Background: a drone's battery stands in a cradle made of two upright end plates and a floor. One rail on each side ties them together.

Requirements, from the rail's lower edge and the middle of its length:
- The end plates' inner faces are 95 mm apart. Each plate is 2 mm thick and takes M3 x 8 screws into the rail, 7 and 23 mm up.
- The 2 mm floor lies underneath, with M3 x 8 screws 28 mm either side of the middle.
- On one side of the cradle a battery latch is fixed to the rail's outer face by two M3 screws, at mid-length, 8 and 22 mm up.
- The battery's side and the latch's foot leave 6.5 mm between them for the rail.
- A 3 g landing puts 64 N on each rail through the floor.
- Wet, dusty surroundings; 1,200 a year.

Screws enter this piece from three directions, so it needs solid metal more than it needs strength. Flat bar of 6061-T6, 6 x 30 mm, sawn to 95 mm, gives that with only drilling and tapping to follow. Anodising protects it.

The 6 mm thickness leaves 1.5 mm of metal on each side of the M3 threads in the ends and lower edge, and 0.5 mm free in the space beside the battery. The 30 mm height lets the end screws sit 16 mm apart, so that the rail holds the plates square.

End and floor threads are blind and 7.5 mm deep; an 8 mm screw through a 2 mm plate uses 6 mm of that. The latch holes go right through. I drill them in both rails, although only one carries a latch, so there is a single part that fits either side. The load is small: 64 N over four end screws is 16 N each.

The model, in build123d:

```python
"""Cradle rail."""

import math
from collections import namedtuple
from build123d import *

M3 = 3
SINK_D = 7.4
PITCH = {3: 0.5, 4: 0.7, 5: 0.8, 6: 1}
UP = (0, 0, 1)
RIGHT = (-1, 0, 0)
SIDES = (-1, 1)
FRONT, REAR = -1, 1
CROSS_W, CROSS_Y = 20, {FRONT: -86, REAR: 214}
MID_W = 8
MID_Y = 101
PLATE_T = 2
RAIL_W = 6
RAIL_H = 30
RAIL_SCREWS = (7, 23)
FLOOR_SCREW = 28
CRADLE_FROM, CRADLE_TO = MID_Y + MID_W / 2 + PLATE_T, CROSS_Y[REAR] - CROSS_W / 2 - PLATE_T
CRADLE_L = CRADLE_TO - CRADLE_FROM
LATCH_SCREWS = (8, 22)


def outline(points, radius=0):
    """A flat face through corners (x, y) or (x, y, radius)."""
    face = Face(Wire.make_polygon([p[:2] for p in points]))
    for p in points:
        if r := (p[2] if len(p) > 2 else radius):
            face = face.fillet_2d(r, [face.vertices().sort_by_distance((*p[:2], 0))[0]])
    return face if face.normal_at().Z > 0 else -face


def slab(face, low, high, on=Plane.XY, mode=Mode.ADD, taper=0):
    """Extrudes a flat face between two heights over a plane."""
    return extrude(on.offset(low) * face, abs(high - low), dir=on.z_dir * math.copysign(1, high - low), taper=taper, mode=mode)


Hole = namedtuple("Hole", "at along d depth kind", defaults=[""])  # kind: tap, blind (tapped), stop (plain, to a depth), ream, sink, clinch


def drill(holes):
    tools = []
    for at, along, d, depth, kind in (Hole(*h) for h in holes):
        mouth = Plane(at, z_dir=along)
        tools.append(Solid.make_cylinder(d / 2, depth, mouth))
        if kind == "blind":
            tools.append(Solid.make_cylinder((d - PITCH[d]) / 2, depth + 2 * PITCH[d], mouth))
        if kind == "sink":
            tools.append(Solid.make_cone(SINK_D / 2, d / 2, (SINK_D - d) / 2, mouth))
    add(tools, mode=Mode.SUBTRACT)


def oblong(width, depth, radius=0, x=0, y=0):
    """A rectangle with round corners."""
    return outline([(x + i * width / 2, y + j * depth / 2) for i, j in ((-1, -1), (1, -1), (1, 1), (-1, 1))], radius)


RAIL_HOLES = [*(Hole((0, s * CRADLE_L / 2, z), (0, -s, 0), M3, 7.5, "blind") for s in SIDES for z in RAIL_SCREWS), *(Hole((0, s * FLOOR_SCREW, 0), UP, M3, 7.5, "blind") for s in SIDES),
              *(Hole((RAIL_W / 2, 0, z), RIGHT, M3, RAIL_W, "tap") for z in LATCH_SCREWS)]

with BuildPart() as rail:
    slab(oblong(RAIL_W, CRADLE_L), 0, RAIL_H)
    drill(RAIL_HOLES)

result = rail.part
```
